- A round skin between a robot's column and its camera head. It hides cables and four posts.
- Datum: the tower's axis, and the upper face of the column's top plate, z = 0.
- The plate is 208 mm wide, 4.76 mm thick, and runs from 74 mm ahead of the axis to well behind it. Its front corners are rounded to a radius of 20 mm. The skin stands on it.
- Outside: column covers with a bore of radius 130.5. The posts reach radius 96.
- In front: a sensor panel fills 39 degrees to each side, up to z = 118.1, with 8 mm corners.
- The screen housing's top lies at z = −53.8. No gap over 2 mm may show above it.
- A 3 mm cap of radius 130 goes on top, its upper face at z = 166.7.
- The head's weight goes through the posts; only a soft foam ring presses on the cap.
- Indoors, 120 a year.

With hardly any load, this is a matter of covering. A 3 mm ABS tube of 130 mm outer radius leaves 0.5 mm to the column covers and plenty of room round the posts.

It reaches from z = −52.8, a millimetre above the screen housing, to 163.7, where the cap is bonded on. To get below the plate's level it has to straddle the plate, so a notch is cut 57 degrees to each side of the rear, up to z = 0. The notch's edge rests on the plate, and the flanks hang down beside it.

The front opening reaches z = 118.2 and leaves a band of 45 mm over it, which keeps the tube round.

All cuts are routed in the flat blank, as a laser melts the edges of ABS and sets hydrogen cyanide free. A 6 mm cutter leaves a radius of 3 mm in the notch's upper corners, which start 0.9 mm or more beside the plate's edges, so they stay clear of it. It is then rolled hot over a drum and closed by a solvent-welded seam at the rear.

The part in OpenSCAD (millimetres):

```openscad
// Neck. Heights count from the floor, so that the brief's z = 0 lies at 1249.76; the z axis is the tower's, and the front faces +x.

$fn = 360;

TOP_T = 4.76;
WALL = 3; // plastic skins
RING_HALF = 179.95; // a rolled ring closes on a bonded butt seam
TOWER_R = 130;
NECK_Z = 1197;
NECK_TOP = 1416.5;
RECESS_TOP = 1368;
RECESS_HALF = 39;
RECESS_CORNER = 8;
NECK_NOTCH_HALF = 57;
TOP_Z = 1245; // underside of the top plate
TOP_FACE = TOP_Z + TOP_T;
eps = 0.1;

// Part of a tube about z, half degrees to each side of the angle middle; corner rounds its upper corners.
module curved(r0, r1, half, z0, z1, corner = 0, middle = 0) {
    rotate([0, 0, middle])
        difference() {
            rotate([0, 0, -half])
                rotate_extrude(angle = 2 * half)
                    translate([r0, z0])
                        square([r1 - r0, z1 - z0]);
            if (corner > 0)
                for (side = [0, 1])
                    mirror([0, side, 0])
                        rotate([0, 0, half])
                            translate([r0 - 1, -corner, z1 - corner])
                                rotate([90, 0, 90])
                                    linear_extrude(r1 - r0 + 2)
                                        difference() {
                                            square(corner + eps);
                                            circle(corner);
                                        }
        }
}

difference() {
    curved(TOWER_R - WALL, TOWER_R, RING_HALF, NECK_Z, NECK_TOP - WALL);
    curved(TOWER_R - 2 * WALL, TOWER_R + WALL, RECESS_HALF, NECK_Z - 20, RECESS_TOP, RECESS_CORNER);
    curved(TOWER_R - 2 * WALL, TOWER_R + WALL, NECK_NOTCH_HALF, NECK_Z - 20, TOP_FACE, 0, 180); // astride the top plate
}
```
